At the elbow of a palletizing robot, one piece swings freely on the elbow shaft and passes the levelling motion from a rear tie rod to a front one. It rides on the arm, so every kilogram loads the shoulder drive.

Datum: shaft axis; z = 0 on the outer face, +z outward; angles from level, forward.

- Shaft: two taper roller bearings, 140 outside and 25 wide, with their cups' backs at z = -3.5 and -99.5. A sealed cover, 198 across, screws on at z = 0 with twelve M8 on a circle of 174, and another, 196 across, at z = -103 with six M8 on a circle of 170.
- Front rod: pivot 485 out at 32°, rod's middle at z = -97.5, 6 kN.
- Rear rod: pivot 475 out at 145°, rod's middle at z = 32.5, 9 kN.
- Both rods turn on flanged pins of 50, made to be held over 65, from z = 0 to -65. Each flange is 102 across and has six M6 screws on a circle of 76; the front pin's lies at z = 0, the rear one's at z = -65.
- Grease must reach the bearings.
- Quantity: 150 a year, from our own sand foundry.

Three parallel bores have to sit in one light piece, so I cast it in A356, mill it from both sides and cut all three bores in one clamping. That keeps the pivots' distances true.

The plate is a V with a hub and two eyes. Each rod pulls 65 mm from the plate's mid-plane, so the rear one also loads its arm sideways with 9 kN x 65 mm = 585 N m. Not all of that is twist: the rods balance about the shaft, so at most 6 kN x 485 / 475 = 6.1 kN pulls across the arm and twists it, with about 400 N m. The pull along the arm bends it out of its plane. The rims are therefore 59 mm deep, while the sunk panels leave a web of only 16 mm, where metal would do little.

The hub is 103 mm long for the two bearings and a spacer. Its bore is 139.96 mm: the cups need a tighter fit than in iron, because aluminium grows more as it warms. The eyes are bored to 50 mm and faced on both sides, with threads for the pins' flanges. A grease port enters the hub from below, and two threaded bosses on top take lifting eyes for fitting.

CAD program (FreeCAD, mm):

```python
"""Elbow plate. X points forward and Y up from the shaft's axis; Z points outward, and the outer face, z = 0 in the brief, lies at Z = 285."""

import math
import FreeCAD as App
import Part
from FreeCAD import Vector

REAR_HORN = (475, 145)  # length and angle of the rear rod's pivot
FRONT_HORN = (485, 32)  # likewise, of the front rod's
DRAFT = 1.5
ALLOY_GRIP = 0.04  # of a bearing in an aluminium bore, which grows as it warms
PITCH = {6: 1, 8: 1.25, 12: 1.75}
CLEAR = {6: 6.6}
DOWN = Vector(0, 0, -1)


def polar(length, angle, start=(0, 0)):
    return (start[0] + length * math.cos(math.radians(angle)), start[1] + length * math.sin(math.radians(angle)))


def bearing_of(a, b):
    """The direction from point a to point b, in degrees."""
    return math.degrees(math.atan2(b[1] - a[1], b[0] - a[0]))


def near(point, z):
    """On a face that looks toward +Z."""
    return App.Placement(Vector(*point, z), App.Rotation())


def far(point, z):
    """On a face that looks toward -Z."""
    return App.Placement(Vector(*point, z), App.Rotation(Vector(1, 0, 0), 180))


def upward(x, y, z=0):
    """On a face of a link that looks toward +Y."""
    return App.Placement(Vector(x, y, z), App.Rotation(Vector(1, 0, 0), -90))


def downward(x, y, z=0):
    """On a face that looks toward -Y."""
    return App.Placement(Vector(x, y, z), App.Rotation(Vector(1, 0, 0), 90))


def around(ring, face):
    """The places of a circle of screws (diameter, count, start angle)."""
    d, count, start = ring
    return [face * near(polar(d / 2, start + 360 * k / count), 0) for k in range(count)]


def tapped(screw, depth, pitch=None, drilled=None):
    """A tapped hole, from its face at z = 0 downward. drilled: depth of the core hole."""
    pitch = pitch or PITCH[screw]
    drilled = drilled or depth + math.ceil(3 * pitch)
    core = round(screw - pitch + 0.01, 1)
    return Part.makeCylinder(screw / 2, depth, Vector(), DOWN).fuse([
        Part.makeCylinder(core / 2, drilled, Vector(), DOWN),
        Part.makeCone(core / 2, 0, 0.3 * core, Vector(0, 0, -drilled), DOWN),
    ])


def clearance(screw, depth):
    return Part.makeCylinder(CLEAR[screw] / 2, depth, Vector(), DOWN)


def grease_port(depth):
    """M10x1 for a nipple or a plug, and the passage behind it."""
    return tapped(10, 12, pitch=1, drilled=depth)


def bored(d, depth):
    """A fine through bore, with a lead-in at both ends."""
    return Part.makeCylinder(d / 2, depth, Vector(), DOWN).fuse([
        Part.makeCone(d / 2 + 1, d / 2, 1, Vector(), DOWN),
        Part.makeCone(d / 2, d / 2 + 1, 1, Vector(0, 0, 1 - depth), DOWN),
    ])


def holes(table):
    """All holes of a table of (hole, places)."""
    return [hole.transformed(place.toMatrix()) for hole, places in table for place in places]


def belt(circles, z):
    """The outline that runs anticlockwise round touching circles (x, y, r); it passes inside those with a negative r."""
    touch = [polar(abs(a[2]), bearing_of(a, b), a) for a, b in zip(circles, circles[1:] + circles[:1])]
    arcs = []
    for (x, y, r), start, end in zip(circles, touch[-1:] + touch, touch):
        angle = bearing_of((x, y), start)
        turn = (bearing_of((x, y), end) - angle) % 360 - (360 if r < 0 else 0)
        middle = polar(abs(r), angle + turn / 2, (x, y))
        arcs.append(Part.Arc(Vector(*start, z), Vector(*middle, z), Vector(*end, z)).toShape())
    return Part.Wire(arcs)


def hollow(a, b, r):
    """For a belt: the hollow of radius r that runs from circle a into circle b."""
    span, to_a, to_b = math.dist(a[:2], b[:2]), a[2] + r, b[2] + r
    return (*polar(to_a, bearing_of(a, b) - math.degrees(math.acos((span ** 2 + to_a ** 2 - to_b ** 2) / (2 * span * to_a))), a), -r)


def panel(walls, r):
    """The outline between four round walls (x, y, r), taken anticlockwise, with corners of radius r."""
    circles = []
    for a, b in zip(walls, walls[1:] + walls[:1]):
        x, y, _ = hollow(b, a, r)
        circles += [(a[0], a[1], -a[2]), (x, y, r)]
    return circles


def pad(circles, z0, z1, edge, draft=DRAFT):
    """A drafted pad (or the room of a pocket) from z0 to z1, with its far edge rounded."""
    inset = abs(z1 - z0) * math.tan(math.radians(draft))
    block = Part.makeLoft([belt(circles, z0), belt([(x, y, r - inset) for x, y, r in circles], z1)], True, True)
    return block.makeFillet(edge, [e for e in block.Edges if abs(e.CenterOfMass.z - z1) < 1e-3])


def boss(point, d, z):
    """A round boss from the parting to z that is d across at the parting."""
    height = abs(z - PLATE_PARTING)
    return Part.makeCone(d / 2, d / 2 - height * math.tan(math.radians(DRAFT)), height,
                         Vector(*point, PLATE_PARTING), Vector(0, 0, math.copysign(1, z - PLATE_PARTING)))


SMALL_SHANK = 50  # tie rods
LARGE_OUTSIDE = 140  # elbow
SMALL_CARRIER = 65
SMALL_PIN_SCREWS = (76, 6, 0)
ELBOW_COVER = 196
ELBOW_SCREWS, PLATE_SCREWS = (170, 6, 15), (174, 12, 15)
HORN_FACE = 285  # the outer face of hub and eyes
PLATE_BACK = HORN_FACE - SMALL_CARRIER
PLATE_HUB_BACK = 182
REAR, FRONT = polar(*REAR_HORN), polar(*FRONT_HORN)
ORIGIN = (0, 0)
PLATE_HUB_D, PLATE_EYE_D, PLATE_PARTING, PLATE_WEB = 246, 116, (PLATE_BACK + HORN_FACE) / 2, 16
PLATE_HUB, PLATE_FRONT, PLATE_REAR = (0, 0, PLATE_HUB_D / 2), (*FRONT, PLATE_EYE_D / 2), (*REAR, PLATE_EYE_D / 2)
PLATE_OUTLINE = [PLATE_HUB, hollow(PLATE_HUB, PLATE_FRONT, 1100), PLATE_FRONT, hollow(PLATE_FRONT, PLATE_REAR, 460), PLATE_REAR, hollow(PLATE_REAR, PLATE_HUB, 1300)]
LIFTING_BOSSES = [upward(x, y, PLATE_PARTING) for x, y in ((-145, 178), (145, 186))]  # for the plate alone, when it is fitted
PLATE_NIPPLE = downward(0, -PLATE_HUB_D / 2, PLATE_PARTING)
PLATE_CLAMPS = [(-290, 195), (-150, 100), (150, 95), (300, 180)]  # hold it on the mill
PLATE_HOLES = [
    (bored(LARGE_OUTSIDE - ALLOY_GRIP, HORN_FACE - PLATE_HUB_BACK), [near(ORIGIN, HORN_FACE)]),
    (bored(SMALL_SHANK, SMALL_CARRIER), [near(p, HORN_FACE) for p in (REAR, FRONT)]),
    (tapped(8, 18), around(PLATE_SCREWS, near(ORIGIN, HORN_FACE)) + around(ELBOW_SCREWS, far(ORIGIN, PLATE_HUB_BACK))),
    (tapped(6, 14), around(SMALL_PIN_SCREWS, far(REAR, PLATE_BACK)) + around(SMALL_PIN_SCREWS, near(FRONT, HORN_FACE))),
]
PLATE_JIG_HOLES = [
    (tapped(12, 20), LIFTING_BOSSES),
    (grease_port((PLATE_HUB_D - LARGE_OUTSIDE) / 2 + 1), [PLATE_NIPPLE]),
    (clearance(6, PLATE_WEB), [near(p, PLATE_PARTING + PLATE_WEB / 2) for p in PLATE_CLAMPS]),
]


def elbow_plate_body():
    rim = PLATE_BACK + 3
    # the panels' walls: 17 inside the outline, and clear of hub and eyes
    front_wall, top_wall, rear_wall = [(x, y, 17 - r) for x, y, r in PLATE_OUTLINE[1::2]]
    hub_wall = (*ORIGIN, PLATE_HUB_D / 2 + 4)
    front_eye, rear_eye = [(*p, PLATE_EYE_D / 2 + 8) for p in (FRONT, REAR)]
    panels = [panel([front_wall, front_eye, top_wall, hub_wall], 7), panel([rear_wall, hub_wall, top_wall, rear_eye], 7)]

    half = pad(PLATE_OUTLINE, PLATE_PARTING, rim, 5)
    half = half.cut([pad(p, rim, PLATE_PARTING - PLATE_WEB / 2, 4, 4) for p in panels])
    body = half.fuse(half.mirror(Vector(0, 0, PLATE_PARTING), Vector(0, 0, 1))).removeSplitter()

    bosses = [boss(ORIGIN, ELBOW_COVER + 14, PLATE_HUB_BACK), boss(ORIGIN, ELBOW_COVER + 10, HORN_FACE)]
    for p in (REAR, FRONT):
        bosses += [boss(p, PLATE_EYE_D - 10, z) for z in (PLATE_BACK, HORN_FACE)]
    lifting = Part.makeCylinder(22, 40, Vector(0, 0, -40))
    lifting = lifting.makeFillet(2, [e for e in lifting.Edges if abs(e.CenterOfMass.z) < 1e-3])
    turn = App.Placement(Vector(), App.Rotation(Vector(0, 0, 1), 45))  # keeps the cylinder's seam off the parting line
    bosses += [lifting.transformed((face * turn).toMatrix()) for face in LIFTING_BOSSES]
    return body.fuse(bosses).removeSplitter()


plate = elbow_plate_body().cut(holes(PLATE_HOLES + PLATE_JIG_HOLES))

result = plate.removeSplitter()
Part.show(result)
```
